A hollow shaft turns in two ball bearings in a tube wall, and this part closes the stack. It screws on the shaft's M20 × 1 thread, which stands 5.5 mm above the upper bearing's face. Taking that face as datum, the inner ring reaches from 20 to 23.8 mm diameter; the outer ring, flange included, reaches 35 mm and lies in the same plane, but must stay free to turn. Wires leave the shaft's 16 mm bore through a liner that ends 6 mm above the datum, and bend over the edge. A grommet leaves a radius of 24 mm free. The joint reverses many times a day with up to 0.3 N·m of drag, so the part must not work loose, yet it has to come off for service. Ten a year.

Only the inner ring may be touched. The underside therefore has a raised land, 23.5 mm across and 0.5 mm high, and the rest of the nut floats clear of the outer ring and its flange.

It is turned from 6061, 36 mm across and 6 mm high, which covers the whole 5.5 mm of thread and ends level with the wire liner. Land and thread are cut in one chucking so that the land bears squarely. The mouth opens to 22 mm at the top, and the outer edges are chamfered, so the wires meet no sharp corner.

Against loosening, an M3 set screw with a nylon tip enters from the side, 3.2 mm up; bare steel would bruise the shaft's thread and jam the nut on its way off. Opposite the screw is a 2.5 mm hole, 3 mm deep, for a hook spanner. That needs no flats and keeps the outside round beside the wires.

The part in FreeCAD (millimetres):

```python
"""Ring nut."""

import FreeCAD as App
import Part
from FreeCAD import Vector

TAP_DRILL = {2.5: 2.05, 3: 2.5, 4: 3.3, 5: 4.2}
EDGE = 0.4
LEAD_IN = 0.7
SHAFT_D = 20
SHOULDER_D = 23.5
RING_D, RING_H, RING_LAND, RING_MOUTH, RING_SCREW_Z, SPANNER_DEPTH = 36, 6, 0.5, 22, 3.2, 3


def half_section(points):
    """The (radius, z) outline of a turned piece."""
    corners = [Vector(r, 0, z) for r, z in points]
    return Part.Face(Part.makePolygon(corners + corners[:1]))


bore, rim, mouth = SHAFT_D / 2, RING_D / 2, (RING_MOUTH - SHAFT_D) / 2
ring = half_section([
    (bore, 0), (SHOULDER_D / 2, 0), (SHOULDER_D / 2, RING_LAND), (rim - EDGE, RING_LAND), (rim, RING_LAND + EDGE),
    (rim, RING_H - LEAD_IN), (rim - LEAD_IN, RING_H), (bore + mouth, RING_H), (bore, RING_H - mouth),
]).revolve(Vector(0, 0, 0), Vector(0, 0, 1), 360)

# set screw, and a hole for the hook spanner opposite
ring = ring.cut(Part.makeCylinder(1.5, RING_D, Vector(0, 0, RING_SCREW_Z), Vector(1, 0, 0)))
ring = ring.cut(Part.makeCylinder(TAP_DRILL[3] / 2, SPANNER_DEPTH, Vector(-rim, 0, RING_SCREW_Z), Vector(1, 0, 0)))

result = ring
Part.show(result)
```
